Background: in a placement head, a loose gear ring turns slightly on a steel sleeve to take up backlash. Something must keep the ring from dropping off the sleeve's lower end.

Requirements, with heights from that lower end:
- Sleeve: 36 mm outside, plain down to its end.
- Gear ring: underside at +3.0, bore 36.04 mm. It must stay free to turn by a fraction of a degree.
- The piece carries the ring's weight, about 20 g, and a slight downward rub from the pinions. It turns with the sleeve at up to 4,500 degrees a second.
- Small pinions pass up and down around it. Nothing may reach beyond 47 mm diameter or below the sleeve's end.
- Clean, dry air; light oil on the gears.
- 300 a year.

With 20 g to hold, this needs no thread, groove or screw, only a plain ring bonded to the sleeve. It's turned from 6061 bar and parted off, which keeps the rotating mass small.

The bore is 36.04 mm, leaving 0.02 mm all round for adhesive. The bond covers π x 36 x 2.95 = 334 mm², far more than the weight asks for. The length of 2.95 mm starts flush with the sleeve's end and leaves 0.05 mm below the gear ring, so the ring can turn but hardly tilt or drop.

An outside diameter of 39 mm gives a shoulder 1.5 mm wide under the ring and stays 4 mm clear of the pinions on each side. Adhesive must be kept off the upper face, or it would lock the ring.

The model, in build123d:

```python
"""Sun collar. Here z counts from the machine's floor; the sleeve's lower end is at z = 1008.5."""

from build123d import *

ADD = Mode.ADD
GLUE_PLAY = 0.04
SLEEVE, SLEEVE_D, SUN_FACE, COLLAR_D, SUN_FOOT = (1008.5, 1066), 36, 3, 39, 1014.5
RING_Z = (SUN_FOOT - SUN_FACE, SUN_FOOT)  # the loose gear ring's underside and top


def outline(plane, corners):
    """A sketch through corners (u, v) or (u, v, radius)."""
    with BuildSketch(plane) as sketch:
        Polygon(*[corner[:2] for corner in corners], align=None)
        for corner in [c for c in corners if len(c) > 2 and c[2]]:
            fillet(sketch.vertices().sort_by_distance((*corner[:2], 0))[0], corner[2])
    return sketch.sketch


def oblong(us, vs, radius=0):
    return [(us[0], vs[0], radius), (us[1], vs[0], radius), (us[1], vs[1], radius), (us[0], vs[1], radius)]


def turned(profile, at=Location(), mode=ADD):
    """A half section of (diameter, z) corners, turned about the z of a place."""
    revolve(at * outline(Plane.XZ, [(c[0] / 2, *c[1:]) for c in profile]), Axis.Z.located(at), mode=mode)


bore = SLEEVE_D + GLUE_PLAY
outside = COLLAR_D
span = (SLEEVE[0], RING_Z[0] - 0.05)

with BuildPart() as ring:
    turned(oblong((bore, outside), span))

result = ring.part
```
